A guitar string winds onto this post, which a worm wheel turns from behind the headstock. Positions are from the wood's back face.

- Wood: 13 to 16 mm thick. The string is fixed 22 to 25 mm in front.
- Front support: a bushing with a 6.1 mm bore, ending 15.4 to 18.4 mm in front.
- Rear bearing: a 5.0 mm bore in a floor from 0 to 2.9 mm behind. The post enters from the front.
- End play: 0.02 to 0.15 mm.
- Wheel: 4.5 mm thick, hole 4.5 mm across and 3.55 mm over two flats, clamped by an M2.5 x 5 screw from behind.
- String: up to 1.5 mm thick, pulling 150 N sideways; 0.45 N m of torque.
- The wraps must grip, and no edge may cut the string.
- Bright and sweat-proof; 300,000 a year.

Bending is worst at the bushing's edge in thin wood. The string hole is at 23.2 mm, so the moment is 150 × 7.8 = 1,170 N mm, about 55 MPa in a 6 mm post. Brass carries that, turns fast and takes chrome well.

The 2 mm string hole is chamfered at both mouths. It crosses a waist that narrows to 4.2 mm over a length of 6 mm and crowds the wraps together. The tip is domed.

Behind, a shoulder bears on the front of the floor and a 4.95 mm journal runs through it. The next step is at 3.02 mm, so a wheel clamped against it leaves 0.12 mm of end play however tight the screw is. Both shoulders are undercut to seat flat.

The end is 4.47 mm across with flats 3.52 mm apart, a close sliding fit in the wheel. It stops 0.2 mm short of the wheel's back, so the screw clamps the wheel and not the post.

The part in OpenSCAD (millimetres):

```openscad
// String post.

$fn = 96;

POST_BORE = 5;
PLAY = 0.05;
BARREL_FLOOR = 0;
BOSS_FACE = -2.9;
KEY_HOLE_D = 4.5;
KEY_HOLE_AF = 3.55;
KEY_PLAY = 0.03;
KEY_CHAMFER = 0.6;
KEY_D = KEY_HOLE_D - KEY_PLAY;
KEY_AF = KEY_HOLE_AF - KEY_PLAY;
SCREW_D = 2.5;
TAP_DRILL = 2.05;
TAP_DEPTH = 6;
DRILL_DEPTH = 7.2;
POST_D = 6;
POST_RIM = 26.8;
POST_DOME = 0.8;
STRING_AT = 23.2;
STRING_HOLE = 2;
STRING_CHAMFER_D = 2.8;
WAIST_D = 4.2;
WAIST_L = 6;
JOURNAL_D = POST_BORE - PLAY;
END_PLAY = 0.12;
WHEEL_W = 4.5;
UNDERCUT_W = 0.5;  // at both shoulders, so that they seat flat
UNDERCUT_DEPTH = 0.15;
WHEEL_FRONT = BOSS_FACE - END_PLAY;
WHEEL_BACK = WHEEL_FRONT - WHEEL_W;
POST_END = WHEEL_BACK + 0.2;  // short of the wheel's face, so that the screw clamps the wheel

eps = 0.01;
arc_steps = 32;

r = POST_D / 2;
dome_r = (pow(r, 2) + pow(POST_DOME, 2)) / (2 * POST_DOME);
dome_half = atan(POST_DOME / r);  // half the angle from the top of the dome to its rim

waist_depth = r - WAIST_D / 2;
waist_r = (pow(WAIST_L / 2, 2) + pow(waist_depth, 2)) / (2 * waist_depth);
waist_half = asin(WAIST_L / 2 / waist_r);

// The M2.5 hole for the wheel's screw, drawn from z = 0 down.
module tapped_hole() {
    point = TAP_DRILL / 2 / tan(59);
    rotate_extrude()
        polygon([
            [0, eps], [0, -DRILL_DEPTH - point], [TAP_DRILL / 2, -DRILL_DEPTH], [TAP_DRILL / 2, -TAP_DEPTH],
            [SCREW_D / 2, -TAP_DEPTH], [SCREW_D / 2, eps]
        ]);
}

module post() {
    rotate_extrude()
        polygon(concat(
            [
                [0, POST_END],
                [KEY_D / 2 - KEY_CHAMFER, POST_END],
                [KEY_D / 2, POST_END + KEY_CHAMFER],
                [KEY_D / 2, WHEEL_FRONT - UNDERCUT_W],
                [KEY_D / 2 - UNDERCUT_DEPTH, WHEEL_FRONT - UNDERCUT_W],
                [KEY_D / 2 - UNDERCUT_DEPTH, WHEEL_FRONT],
                [JOURNAL_D / 2, WHEEL_FRONT],
                [JOURNAL_D / 2, BARREL_FLOOR - UNDERCUT_W],
                [JOURNAL_D / 2 - UNDERCUT_DEPTH, BARREL_FLOOR - UNDERCUT_W],
                [JOURNAL_D / 2 - UNDERCUT_DEPTH, BARREL_FLOOR],
                [r, BARREL_FLOOR]
            ],
            // Waist
            [for (i = [0 : arc_steps])
                let (a = waist_half * (2 * i / arc_steps - 1))
                [WAIST_D / 2 + waist_r * (1 - cos(a)), STRING_AT + waist_r * sin(a)]],
            // Dome, from its rim to its top
            [for (i = [arc_steps : -1 : 0])
                let (a = 2 * dome_half * i / arc_steps)
                [dome_r * sin(a), POST_RIM + POST_DOME - dome_r * (1 - cos(a))]]
        ));
}

module flats() {
    for (s = [1, -1])
        translate([0, s * (KEY_AF / 2 + 1), WHEEL_FRONT])
            mirror([0, 0, 1])
                linear_extrude(WHEEL_W)
                    square([KEY_D, 2], center = true);
}

// String hole, chamfered at both mouths
module string_hole() {
    throat = (WAIST_D - STRING_CHAMFER_D + STRING_HOLE) / 2;
    flare = STRING_HOLE / 2 + r - throat;
    rotate([90, 0, 0])
        rotate_extrude()
            polygon([
                [0, -r], [flare, -r], [STRING_HOLE / 2, -throat],
                [STRING_HOLE / 2, throat], [flare, r], [0, r]
            ]);
}

difference() {
    post();
    flats();
    translate([0, 0, POST_END]) rotate([180, 0, 0]) tapped_hole();
    translate([0, 0, STRING_AT]) string_hole();
}
```
